This is the body of a small indoor research rover, to which everything else is fixed; six are needed a year. From the middle of its underside (x left, y rear, z up, in mm) it meets a lid at z 53, with M3 screws at x ±55.5, y ±129; four wheel mounts on its sides at y ±107, each with M3 screws on 18 × 14 centred at z 14.25; a camera mount in front, with M3 at x ±11, z 10.5 and x ±15, z 40.5; a 66 × 43 hatch on the right, centred at y 0, z 24.5, for a battery sled 52 wide; a tray at z 46; an 80 × 78 power board at z 9, centred at y 76; and rear controls at z 38 that clamp at most 2.5 of wall. Inside, it also holds a 30 × 30 × 10 fan against a face at y 31, centred at x -20, z 61, under the lid's roof at z 77; the battery's XT30 socket, with its mouth at x -38, y 29, z 24.5; and the wheels' leads, which come up through grommets in 12 mm holes, in 3 mm of floor, at x ±34, y -107 and x ±45, y 107, each with a cable tie beside it. Each wheel mount brings 65 N upward, 15 N sideways and 2.3 N m about its axle.

One piece has to hold mounts on every side and a battery bay inside. At six a year I print it in PA12 powder, which needs no supports under the bay's roof.

The walls are 4 mm and the floor 5 mm. A 4 mm wall is too thin for a 5 mm threaded insert, so 4 mm pads behind the wheel mounts make it 8 mm there. Bulkheads 22 mm high run from side to side by the mounts, so a sideways push on one wall reaches the other. There are two in front but only one at the rear, where the power board needs the floor.

The battery tunnel is 53 mm wide, 0.5 mm clear of the sled on each side, and a flared kerb guides the sled in from the wider hatch opening. The rear wall is thinned to 2 mm to suit the controls. A 2.5 mm lip round the top locates the lid.

The model, in build123d:

```python
"""Tub. The underside lies on z = 0."""

import math
from build123d import *

PLAY = 0.3  # a side, between printed pieces
M3_INSERT = (4, 5)
INSERT_HOLE_DEPTH = 7
BOSS_D = 9
LEAD_IN = 0.4
AXLE_Y, AXLE_Z = 123, 84
SERVO_W = 28.5
TUB_W, TUB_L, TUB_H, TUB_R, TUB_Z = 124, 271, 53, 12, 103
WALL, FLOOR = 4, 5
FLANGE, FLANGE_H = 2, 3
LIP_H, LIP_LONG, LIP_SHORT, LIP_END_PLAY = 2.5, 220, 76, 0.4  # locates the lid
SEAM_Z = TUB_Z + TUB_H
LID_W = TUB_W + 2 * FLANGE
LID_L = TUB_L + 2 * FLANGE
LID_SCREWS = (111, 258)
LEG_Y, LEG_Z = AXLE_Y - 16, AXLE_Z + SERVO_W / 2
FOOT_T = TUB_Z - LEG_Z
BACK_H = 32
LEG_SCREWS, LEG_SCREW_Z = (18, 14), 19
KEY_W, KEY_T = 4, 1.2
LEG_PAD, BRACKET_PAD = (4, 32, 26), (33, 4, 11)  # inside the tub
BULKHEADS, BULKHEAD_H = (-LEG_Y - 12, -LEG_Y + 12, LEG_Y + 12), 22
KEEL_PITCH, KEEL_H = 44, 9
LEAD_X, GROMMET_SEAT = {-1: 34, 1: 45}, 18  # front and rear
TIE_Y, TIE_Z, TIE_WINDOW = BULKHEADS[-1] - WALL / 2, 124, (11, 3.5)
BRACKET_Z = 132.5  # the top of its shelf
BRACKET_T = 3
BRACKET_SCREWS = (22, -19)  # apart, above the shelf
BACK_SCREWS = (30, 11)
PORT, PORT_Z, PORT_RIM = (17, 9.5), 10, 1.5  # passes the 16 x 8 grip of a USB-A plug
HATCH, HATCH_Z, HATCH_LAP, HATCH_FLANGE = (66, 43), 127.5, 2, 1.5
REBATE_R = 1
OPENING = (HATCH[0] - 2 * HATCH_LAP, HATCH[1] - 2 * HATCH_LAP)
TONGUE_W = 54
SILL_BEVEL = 1
TONGUE_GROOVE = (4.5, 3)
LATCH_AT = (-17, 10.5)
CAM_W = 8
CAM_T = 5.5
CAM_GAP = 0.2
SHUT_STOP = (7, 5)
BATTERY = (96, 47, 34)
PACK_ROOM = (2, 2, 3)  # for a pack that is oversize or has swollen
SLED_FLOOR = 1.5
SLED_SIDE = (1.5, 6)
SLED_W = BATTERY[1] + PACK_ROOM[1] + 2 * SLED_SIDE[0]
TUNNEL_FROM, TUNNEL_T, TUNNEL_ROOF, TUNNEL_PLAY, TUNNEL_LEAD = -35, 3, 2, 0.5, 1
TUNNEL_W, TUNNEL_H = SLED_W + 2 * TUNNEL_PLAY, SLED_FLOOR + BATTERY[2] + PACK_ROOM[2]
KERB_H, KERB_FLARE = 2.5, (10, 5)
BATTERY_Y = (TUNNEL_W - OPENING[0]) / 2
XT30 = (10.2, 5.2, 14)
XT30_AT = (-38, 29, HATCH_Z)  # the socket faces the hatch, with room for a finger above and below the plug
HOLDER_WALL, HOLDER_SLOT, HOLDER_FIT = 2.5, 3, 0.15
TRAY_Z = 149
TRAY_SCREWS = [(-53, -63), (53, -63), (6, 29), (34, 29)]
COMPUTER_AT = (-20, -9)
FAN_AT, FAN_WALL, FAN_WALL_FROM = (COMPUTER_AT[0], 31, 164), 6, 139
FAN_WALL_W, FAN_WALL_TOP, FAN_SHOULDER = 40, 32, 10  # the posts beside the duct take a driver's 40 N at 13 MPa
FAN_PEG = (2.8, 3)
FAN_PILOT = 2.3
POWER_AT = (0, 76, 112)
POWER_HOLES = (63, 69)
PANEL, PANEL_T, PANEL_Z = (86, 24), 2, 141
ROCKER_X, CHARGE_X, STOP_X = -29, -3, 27
BARREL_HOLE, STOP_HOLE = 12.4, 16.4
ROCKER_CUT_L = 19.2  # cut-out length
ROCKER_CUT_W = 13  # cut-out width
FAN_S = 30  # side of the square frame
FAN_P = 24  # pitch of the four screw holes
FAN_BORE = 27.6  # air duct's inner diameter
CHARGE_FLATS = 11  # across the neck's two flats
GROMMET_HOLE = 12  # hole in the panel
GROMMET_T = 3  # panel thickness
TIE_BUNDLE = 6  # diameter of the bundle that it is drawn round
UP = (Align.CENTER, Align.CENTER, Align.MIN)
DOWN = (Align.CENTER, Align.CENTER, Align.MAX)
CORNERS = {"front left": (1, -1), "front right": (-1, -1), "rear right": (-1, 1), "rear left": (1, 1)}
GROMMETS = [(i * LEAD_X[j], j * LEG_Y) for i, j in CORNERS.values()]
TIES = [Plane((i * LEAD_X[j], j * TIE_Y, TIE_Z), x_dir=(-i, 0, 0), z_dir=(0, j, 0)).location for i, j in CORNERS.values()]


def grid(size):
    return [(i * size[0] / 2, j * size[1] / 2) for i, j in CORNERS.values()]


def facing(at, way, x=None):
    """A place whose z points that way."""
    return Plane(at, x_dir=x, z_dir=way).location


def drill(d, depth, mouth=LEAD_IN):
    """A hole down from z = 0 with a lead-in at its mouth, as a solid to take away."""
    with BuildPart() as hole:
        with BuildSketch(Plane.XZ):
            Polygon((0, -depth), (d / 2, -depth), (d / 2, -mouth), (d / 2 + mouth, 0), (0, 0), align=None)
        revolve(axis=Axis.Z)
    return hole.part


def leg_screw_places():
    return [(y, LEG_SCREW_Z + z) for y, z in grid(LEG_SCREWS)]


def tub_insert_places():
    """Mouths of the tub's insert holes by use, with z from the ground, which lies TUB_Z below the underside."""
    return {
        "leg": [facing((i * TUB_W / 2, j * LEG_Y + y, LEG_Z + z), (i, 0, 0)) for i, j in CORNERS.values() for y, z in leg_screw_places()],
        "bracket": [facing((i * apart / 2, -TUB_L / 2, BRACKET_Z + z), (0, -1, 0)) for apart, z in (BRACKET_SCREWS, BACK_SCREWS) for i in (-1, 1)],
        "lid": [Location((x, y, SEAM_Z)) for x, y in grid(LID_SCREWS)],
        "tray": [Location((x, y, TRAY_Z)) for x, y in TRAY_SCREWS],
        "board": [Location(Vector(POWER_AT) + Vector(x, y)) for x, y in grid(POWER_HOLES)],
    }


inner_w, inner_l = TUB_W - 2 * WALL, TUB_L - 2 * WALL
with BuildPart() as tub:
    with BuildSketch():
        RectangleRounded(TUB_W, TUB_L, TUB_R)
    extrude(amount=TUB_H)
    chamfer(tub.edges().group_by(Axis.Z)[0], 0.6)
    with BuildSketch(Plane.XY.offset(TUB_H)):
        RectangleRounded(LID_W, LID_L, TUB_R + FLANGE)
    flange = extrude(amount=-FLANGE_H, mode=Mode.PRIVATE)
    add(flange.chamfer(0.6, None, flange.edges().group_by(Axis.Z)[-1]))
    with BuildSketch(Plane.XY.offset(TUB_H)):
        Rectangle(TUB_W - 2 * (WALL - FLANGE + PLAY), LIP_LONG)
        Rectangle(LIP_SHORT, TUB_L - 2 * (WALL - FLANGE + LIP_END_PLAY))
    extrude(amount=LIP_H)
    chamfer(tub.edges().group_by(Axis.Z)[-1], 0.6)
    with BuildSketch(Plane.XY.offset(FLOOR)):  # the room, less a pillar in each corner
        RectangleRounded(inner_w, inner_l, TUB_R - WALL)
        with Locations(*grid(LID_SCREWS)):
            Circle(BOSS_D / 2, mode=Mode.SUBTRACT)
    extrude(amount=TUB_H, mode=Mode.SUBTRACT)

    # Pads behind the legs and the bracket, and bulkheads that tie each pair of legs together
    with Locations(*[(x, y, FLOOR) for x, y in grid((inner_w - LEG_PAD[0], 2 * LEG_Y))]):
        Box(*LEG_PAD, align=UP)
    with Locations((0, (BRACKET_PAD[1] - inner_l) / 2, FLOOR)):
        Box(*BRACKET_PAD, align=UP)
    with Locations(*[(0, y, FLOOR) for y in BULKHEADS]):
        Box(inner_w, WALL, BULKHEAD_H, align=UP)
    with Locations(*[Pos(0, 0, -TUB_Z) * place for place in TIES]):  # each tie goes through a window, round a half-round bar
        Box(*TIE_WINDOW, WALL, align=UP, mode=Mode.SUBTRACT)
        Cylinder(TIE_BUNDLE / 2, TIE_WINDOW[1], 180, rotation=(90, 0, 0), align=(Align.CENTER, Align.MIN, Align.CENTER))
    with Locations((0, BULKHEADS[0], FLOOR)), GridLocations(KEEL_PITCH, 0, 2, 1):  # keels, from the front legs to the tunnel
        Box(WALL, BATTERY_Y - TUNNEL_W / 2 - BULKHEADS[0], KEEL_H, align=(Align.CENTER, Align.MIN, Align.MIN))

    # Battery tunnel. Its front wall runs out to the opening, and a flared kerb leads to its rear wall
    ahead, behind = BATTERY_Y - TUNNEL_W / 2, BATTERY_Y + TUNNEL_W / 2
    with Locations((TUNNEL_FROM, BATTERY_Y, FLOOR)):
        Box(inner_w / 2 - TUNNEL_FROM, TUNNEL_W + 2 * TUNNEL_T, TUNNEL_H + TUNNEL_ROOF, align=(Align.MIN, Align.CENTER, Align.MIN))
    with Locations((-inner_w / 2, ahead, FLOOR)):
        Box(inner_w / 2 + TUNNEL_FROM, TUNNEL_T, TUNNEL_H + TUNNEL_ROOF, align=(Align.MIN, Align.MAX, Align.MIN))
    with BuildSketch(Plane.XY.offset(FLOOR)):
        mouth, (run, flare) = TONGUE_GROOVE[0] - inner_w / 2, KERB_FLARE
        Polygon((mouth, behind + flare), (mouth + run, behind), (TUNNEL_FROM, behind), (TUNNEL_FROM, behind + flare + TUNNEL_T), (mouth, behind + flare + TUNNEL_T), align=None)
    extrude(amount=KERB_H)

    # Sleeve for the battery's socket, slotted behind for its leads, and above it the fan's wall with two pegs
    x, y, z = XT30_AT
    with Locations((TUNNEL_FROM, behind, FLOOR)):
        Box(x + XT30[2] + HOLDER_WALL - TUNNEL_FROM, y + XT30[0] / 2 + HOLDER_WALL - behind, z + XT30[1] / 2 + HOLDER_WALL - TUB_Z - FLOOR, align=Align.MIN)
    with Locations(facing((x, y, z - TUB_Z), (-1, 0, 0), (0, 1, 0))):
        Box(XT30[0] + 2 * HOLDER_FIT, XT30[1] + 2 * HOLDER_FIT, XT30[2], align=DOWN, mode=Mode.SUBTRACT)
        with Locations((HOLDER_WALL, 0)):
            Box(XT30[0] + HOLDER_WALL, HOLDER_SLOT, XT30[2] + HOLDER_WALL, align=DOWN, mode=Mode.SUBTRACT)
    fan = Plane(Vector(FAN_AT) - Vector(0, 0, TUB_Z), x_dir=(-1, 0, 0), z_dir=(0, 1, 0))
    with BuildSketch(fan):
        foot = FAN_WALL_FROM - FAN_AT[2]
        half = [(FAN_S / 2, foot), (FAN_WALL_W / 2, foot + FAN_SHOULDER), (FAN_WALL_W / 2, FAN_S / 2 - FAN_SHOULDER), (FAN_WALL_TOP / 2, FAN_S / 2)]
        Polygon(*half, *[(-x, y) for x, y in reversed(half)], align=None)
        Circle(FAN_BORE / 2, mode=Mode.SUBTRACT)
        with Locations((0, FAN_P / 2)), GridLocations(FAN_P, 0, 2, 1):
            Circle(FAN_PILOT / 2, mode=Mode.SUBTRACT)
    extrude(amount=-FAN_WALL)
    with Locations((TUNNEL_FROM, behind, FAN_WALL_FROM - TUB_Z)):
        Box(FAN_AT[0] + FAN_WALL_W / 2 - TUNNEL_FROM, FAN_AT[1] - behind, FLOOR + TUNNEL_H + TUNNEL_ROOF + TUB_Z - FAN_WALL_FROM, align=Align.MIN)
    with Locations(fan), Locations((0, -FAN_P / 2)), GridLocations(FAN_P, 0, 2, 1):
        Cone(FAN_PEG[0] / 2, FAN_PEG[0] / 2 - PLAY, FAN_PEG[1], align=UP)
    with BuildSketch(Plane.XZ.offset(-BATTERY_Y)):
        roof = FLOOR + TUNNEL_H
        Polygon((TUNNEL_FROM, FLOOR), (inner_w / 2, FLOOR), (inner_w / 2, roof), (TUNNEL_FROM + TUNNEL_LEAD, roof), (TUNNEL_FROM, roof + TUNNEL_LEAD), align=None)
    extrude(amount=TUNNEL_W / 2, both=True, mode=Mode.SUBTRACT)

    # Posts of tray and power board
    with Locations(*[(x, y, FLOOR) for x, y in TRAY_SCREWS]):
        Cylinder(BOSS_D / 2, TRAY_Z - TUB_Z - FLOOR, align=UP)
    with Locations(*[(math.copysign(inner_w / 2, x), y, FLOOR) for x, y in TRAY_SCREWS[:2]]):
        Box(WALL, BOSS_D / 2, TRAY_Z - TUB_Z - FLOOR, align=UP)
    with Locations(*[(POWER_AT[0] + x, POWER_AT[1] + y, FLOOR) for x, y in grid(POWER_HOLES)]):
        Cylinder(BOSS_D / 2, POWER_AT[2] - TUB_Z - FLOOR, align=UP)

    # Front wall: the cable port, whose rim locates the bracket, and bosses for the bracket's upper screws
    front = Plane((0, -TUB_L / 2, BRACKET_Z - TUB_Z), x_dir=(1, 0, 0), z_dir=(0, -1, 0))
    with BuildSketch(front):
        with Locations((0, PORT_Z)):
            RectangleRounded(PORT[0] + 2 * PORT_RIM, PORT[1] + 2 * PORT_RIM, 2 + PORT_RIM)
    extrude(amount=BRACKET_T - 1)
    with BuildSketch(front):
        with Locations((0, PORT_Z)):
            RectangleRounded(*PORT, 2)
    extrude(amount=WALL, both=True, mode=Mode.SUBTRACT)
    with Locations(front), Locations((0, BACK_SCREWS[1])), GridLocations(BACK_SCREWS[0], 0, 2, 1):
        Cylinder(BOSS_D / 2, WALL + BRACKET_PAD[1], align=DOWN)

    # Right wall: the hatch's opening and rebate
    right = Plane((-TUB_W / 2, 0, HATCH_Z - TUB_Z), x_dir=(0, -1, 0), z_dir=(-1, 0, 0))
    with BuildSketch(right):
        RectangleRounded(*HATCH, REBATE_R)
    extrude(amount=-HATCH_FLANGE, mode=Mode.SUBTRACT)
    with BuildSketch(right):
        Rectangle(*OPENING)
    extrude(amount=-WALL, mode=Mode.SUBTRACT)
    with BuildSketch(Plane.XZ):  # groove for the hatch's tongue
        x, (wide, deep) = -inner_w / 2, TONGUE_GROOVE
        Polygon((x, FLOOR - deep), (x + wide - LEAD_IN, FLOOR - deep), (x + wide - LEAD_IN, FLOOR - LEAD_IN), (x + wide, FLOOR), (x - SILL_BEVEL, FLOOR), (x, FLOOR - SILL_BEVEL), align=None)
    extrude(amount=TONGUE_W / 2 + 2 * PLAY, both=True, mode=Mode.SUBTRACT)
    with Locations(right), Locations((LATCH_AT[0] + CAM_W / 2, OPENING[1] / 2 + PLAY, -WALL)):  # stops the latch at shut
        Box(*SHUT_STOP, CAM_GAP + CAM_T, align=(Align.MIN, Align.MIN, Align.MAX))

    # Rear wall: a thinner panel for switch, stop button and charge socket
    rear = Plane((0, TUB_L / 2 - PANEL_T, PANEL_Z - TUB_Z), x_dir=(1, 0, 0), z_dir=(0, -1, 0))
    with BuildSketch(rear):
        RectangleRounded(*PANEL, 3)
    extrude(amount=WALL - PANEL_T, mode=Mode.SUBTRACT)
    with BuildSketch(rear):
        with Locations((ROCKER_X, 0)):
            Rectangle(ROCKER_CUT_L + 0.2, ROCKER_CUT_W + 0.2)
        with Locations((STOP_X, 0)):
            Circle(STOP_HOLE / 2)
        with Locations((CHARGE_X, 0)):
            Circle(BARREL_HOLE / 2)
        with Locations((CHARGE_X, 0)), GridLocations(0, CHARGE_FLATS + PLAY + 2, 1, 2):  # flats, against turning
            Rectangle(BARREL_HOLE, 2, mode=Mode.SUBTRACT)
    extrude(amount=-PANEL_T, mode=Mode.SUBTRACT)

    # Grooves for the legs' keys, grommet holes and insert holes
    with Locations(*grid((TUB_W, 2 * LEG_Y))):
        Box(2 * (KEY_T + PLAY), KEY_W + 2 * PLAY, BACK_H - FOOT_T + 1, align=UP, mode=Mode.SUBTRACT)
    with Locations(*GROMMETS):
        Cylinder(GROMMET_HOLE / 2, FLOOR, align=UP, mode=Mode.SUBTRACT)
        with Locations((0, 0, GROMMET_T)):
            Cylinder(GROMMET_SEAT / 2, FLOOR - GROMMET_T, align=UP, mode=Mode.SUBTRACT)
    with Locations(*[Pos(0, 0, -TUB_Z) * place for places in tub_insert_places().values() for place in places]):
        add(drill(M3_INSERT[0], INSERT_HOLE_DEPTH - 0.4, 0.3), mode=Mode.SUBTRACT)

result = tub.part
```
